Please design the front half of the left boot for a life-size standing figure in armour. It's a cover only and takes kicks, not weight. The look is a heeled boot with an open instep, and the toe may reach 150 mm ahead of the leg.

Datum: the axis of the leg's 40 mm steel tube, at the top of its foot plate. Going up, the tube leans 11.6° toward the other leg and 3.7° forward. The foot plate is 50 mm wide, reaches 88 mm ahead and is 10 mm thick; the floor lies under it. The shin armour starts 200 mm up, where it reaches 34 mm outward, 32 inward and 36 forward of the tube's axis. The heel half closes from behind. It brings four 2.9 mm tapping screws, 25 mm either side of the axis, which reach 10 mm ahead of it. They lie in two rows square to the leaning tube, which cross its axis 70 and 175 mm up, so the outer screw of each row sits 5 mm higher than that and the inner one 5 mm lower. We need 30 a year, indoors.

At 30 a year a curved shell with inner ribs doesn't pay for a mould, so it is printed in PA12 and painted. The wall is 3 mm, which leaves 1.8 under the 1.2 mm seam lines.

The tube is what the shell holds on to. Two ribs, at the screws' heights, are bored 40 mm to fit it. The half ends 1.5 mm short of the tube's axis; with the same on the heel, a 3 mm gap remains, so the screws squeeze the tube before the halves touch. Their 2.3 mm pilot holes run 11.5 mm into the ribs.

The toe reaches 136 mm ahead. The instep is cut right across, from 24 to 68 mm ahead of the tube and 32 mm high, which gives the heeled outline; the foot plate passes through it. The shell is open below and stays 1 mm off the floor, so it carries no weight. It stops 1 mm under the shin.

CAD program (FreeCAD, mm):

```python
"""Boot left, drawn in its place on the figure: the brief's datum, on the tube's axis at the top of the foot plate, lies at x 286, y 62, z 25."""

import math
import FreeCAD as App
import Part
from FreeCAD import Vector

WALL = 3
SEAM = 1.5
GROOVE_W, GROOVE_DEPTH = 2, 1.2  # seam lines in the armour
PILOT = 2.3  # for tapping screws in nylon
FLOOR_T = 15
FOOT_AT = (286, 62)
HIP_X = 88
PELVIS_Z = 1000
COLUMN_D = 40
FLANGE_T = 10
BOOT_TOP = 225
LEG_CLAMPS = (95, 200)
CLAMP_X, CLAMP_T = 25, 8
BOOT = [(FLOOR_T + 1, 37, 37, 136, 31, 1.9, 3.4), (24, 39, 39, 134, 31, 1.9, 3.4), (42, 38, 38, 110, 31, 2, 2.8), (70, 36, 36, 84, 36, 2.1, 2.5), (105, 36, 35, 60, 43, 2.1, 2.3), (145, 37, 35, 44, 41, 2.2, 2.3), (185, 34, 33, 38, 36, 2.2, 2.3), (BOOT_TOP - 1, 34, 32, 36, 35, 2.1, 2.3)]
TOE_CAP = [(-94, 78), (-75, 54), (-69, 34), (-77, 12)]  # its seam, from the side
CHANNEL_W, ANKLE_Z = 9, 150  # the sunk band down both sides of a leg, and where it ends
ANKLE_SEAM, HEEL_SEAM = [(-62, ANKLE_Z + 6), (-30, ANKLE_Z - 2), (10, ANKLE_Z)], [(-34, 42), (4, 86), (54, 122)]  # from the side
X, Y, Z = Vector(1, 0, 0), Vector(0, 1, 0), Vector(0, 0, 1)


def block(frame, xs, ys, zs):
    """A box between these limits in a frame."""
    box = Part.makeBox(xs[1] - xs[0], ys[1] - ys[0], zs[1] - zs[0], Vector(xs[0], ys[0], zs[0]))
    return box.transformed(frame.toMatrix())


def rod(frame, d, length, base, along=Z):
    """A cylinder from a base point in a frame."""
    return Part.makeCylinder(d / 2, length, base, along).transformed(frame.toMatrix())


def groove(points, reach, floor):
    """A seam line along a curve seen from the side, down to the skin of the body floor."""
    x, y = FOOT_AT
    curve = Part.BSplineCurve()
    curve.interpolate([Vector(x - reach, y + a, b) for a, b in points])
    line = curve.toShape()
    start = line.valueAt(line.FirstParameter)
    across = line.tangentAt(line.FirstParameter).cross(X) * (GROOVE_W / 2)
    pen = Part.Wire([Part.makeLine(start - across, start + across)])
    band = Part.Wire([line]).makePipeShell([pen], False, False)
    return band.Faces[0].extrude(X * (2 * reach)).cut(floor)


def eased(rows, count):
    """Rows at even steps, on curves that pass through the given ones and never overshoot them."""
    steps = [math.hypot(b[0] - a[0], max(abs(v - u) for u, v in zip(a[1:], b[1:]))) for a, b in zip(rows, rows[1:])]
    rates = [[(v - u) / h for u, v in zip(a, b)] for a, b, h in zip(rows, rows[1:], steps)]
    slopes = [rates[0], *([2 * p * q / (p + q) if p * q > 0 else 0 for p, q in zip(a, b)] for a, b in zip(rates, rates[1:])), rates[-1]]
    out = []
    for i in range(count):
        s, k = i * sum(steps) / (count - 1), 0
        while k < len(steps) - 1 and s > steps[k]:
            s, k = s - steps[k], k + 1
        t, h = s / steps[k], steps[k]
        out.append([(1 + 2 * t) * (1 - t) ** 2 * a + t * (1 - t) ** 2 * h * p + t * t * (3 - 2 * t) * b + t * t * (t - 1) * h * q for a, b, p, q in zip(rows[k], rows[k + 1], slopes[k], slopes[k + 1])])
    return out


def ring(z, x0, x1, y0, y1, front, back):
    """Points round a section; fullness 2 is an ellipse, 4 nearly square."""
    points = []
    for k in range(24):
        angle = math.radians(52.5 + 15 * k)
        c, s = math.cos(angle), math.sin(angle)
        n = front if s < 0 else back
        r = (abs(c) ** n + abs(s) ** n) ** (-1 / n)
        points.append(Vector((x0 + x1 + (x1 - x0) * r * c) / 2, (y0 + y1 + (y1 - y0) * r * s) / 2, z))
    return points


def inset(rings, wall, past):
    """The same rings a wall further in; the first and the last run on past the ends."""
    out = []
    for k, points in enumerate(rings):
        below, above = rings[max(k - 1, 0)], rings[min(k + 1, len(rings) - 1)]
        up = sum((b - a for a, b in zip(below, above)), Vector()).normalize()
        shift = up * (-past if k == 0 else past if k == len(rings) - 1 else 0)
        new = []
        for i, p in enumerate(points):
            along = points[(i + 1) % len(points)] - points[i - 1]
            flat, normal = along.cross(Z).normalize(), along.cross(above[i] - below[i]).normalize()
            new.append(p - flat * (wall / max(abs(flat.dot(normal)), 0.4)) + shift)
        out.append(new)
    return out


def spline(points, start, end):
    """A smooth cubic through points at parameters 0, 1, 2..., with these derivatives at its ends."""
    first, last = points[0] + start / 3, points[-1] - end / 3
    rows = [p * 12 for p in points[1:-1]]
    rows[0] = rows[0] - first * 3
    rows[-1] = rows[-1] - last * 3
    diagonal = [7, *[8] * (len(rows) - 2), 7]
    for i in range(1, len(rows)):
        factor = 2 / diagonal[i - 1]
        diagonal[i] -= 2 * factor
        rows[i] = rows[i] - rows[i - 1] * factor
    inner = [rows[-1] / diagonal[-1]]
    for i in range(len(rows) - 2, -1, -1):
        inner = [(rows[i] - inner[0] * 2) / diagonal[i], *inner]
    poles = [points[0], first, *inner, last, points[-1]]
    mults = [4, *[1] * (len(points) - 2), 4]
    knots = [float(k) for k in range(len(points))]
    curve = Part.BSplineCurve()
    curve.buildFromPolesMultsKnots(poles, mults, knots, False, 3)
    return curve.toShape()


def section(points):
    """A closed outline of three splines."""
    n, edges = len(points), []
    meets = (0, n // 3, 2 * n // 3, n)
    for first, last in zip(meets, meets[1:]):
        run = [points[k % n] for k in range(first, last + 1)]
        ends = [((points[(k + 1) % n] - points[k - 1]) * 8 - (points[(k + 2) % n] - points[k - 2])) / 12 for k in (first % n, last % n)]
        edges.append(spline(run, *ends))
    return Part.Wire(edges)


COLUMN_LOW, COLUMN_HIGH = FLOOR_T + FLANGE_T, PELVIS_Z - FLANGE_T


def column_at(z):
    foot, hip = Vector(*FOOT_AT, COLUMN_LOW), Vector(HIP_X, 0, COLUMN_HIGH)
    return foot + (hip - foot) * ((z - COLUMN_LOW) / (COLUMN_HIGH - COLUMN_LOW))


def column_frame(z):
    """On the column's axis, z up along it and y to the back."""
    axis = (column_at(z + 1) - column_at(z)).normalize()
    return App.Placement(column_at(z), App.Rotation(Y.cross(axis), Y, axis, "ZYX"))


def leg_rings(rows, count):
    rings = []
    for z, outer, inner, front, back, *full in eased(rows, count):
        c = column_at(z)
        rings.append(ring(z, c.x - inner, c.x + outer, c.y - front, c.y + back, *full))
    return rings


def leg_skin(wall=0):
    """A smooth body through the boot's rings, or through the same rings a wall further in."""
    rings = leg_rings(BOOT, 14)
    if wall:
        rings = inset(rings, wall, 1)
    return Part.makeLoft([section(r) for r in rings], True, False, False, 8)


def leg_half(floor):
    """The front of the leg shell, with ribs that grip the column."""
    frame = column_frame(500)
    clamps = [column_frame(z) for z in LEG_CLAMPS]
    room = leg_skin(WALL)
    for f in clamps:
        room = room.cut(block(f, (-120, 120), (-14, 0), (-CLAMP_T / 2, CLAMP_T / 2)))
        room = room.cut(block(f, (-8, 8), (-120, 120), (-CLAMP_T / 4, CLAMP_T / 4)))
        room = room.cut(rod(f, COLUMN_D + 8, CLAMP_T - 1, Vector(0, 0, 0.5 - CLAMP_T / 2)))
    half = leg_skin().cut(room)
    half = half.cut(block(frame, (-300, 300), (-SEAM, 300), (-600, 600)))
    half = half.cut(rod(frame, COLUMN_D, 1200, Vector(0, 0, -600)))
    band = block(frame, (-150, 150), (-CHANNEL_W / 2, CHANNEL_W / 2), (ANKLE_Z - 500, ANKLE_Z + 500))
    half = half.cut(band.cut(floor))
    # Two screws beside the column draw each pair of ribs together.
    for f in clamps:
        for x in (-CLAMP_X, CLAMP_X):
            half = half.cut(rod(f, PILOT, 19, Vector(x, 6 - 19, 0), Y))
    return half


x, y = FOOT_AT
floor = leg_skin(GROOVE_DEPTH)
boot = leg_half(floor)
boot = boot.cut(groove(HEEL_SEAM, 70, floor))

# the arch between heel and ball
points = [Vector(x - 60, y + a, z) for a, z in [(-24, 0), (-25, 46), (-36, 48), (-84, 0)]]
arch = Part.Face(Part.makePolygon([*points, points[0]])).extrude(X * 120)
arch = arch.makeFillet(4, [e for e in arch.Edges if abs(e.Length - 120) < 1e-6])
boot = boot.cut(arch)

for seam in (TOE_CAP, ANKLE_SEAM):
    boot = boot.cut(groove(seam, 90, floor))

result = boot
Part.show(result)
```
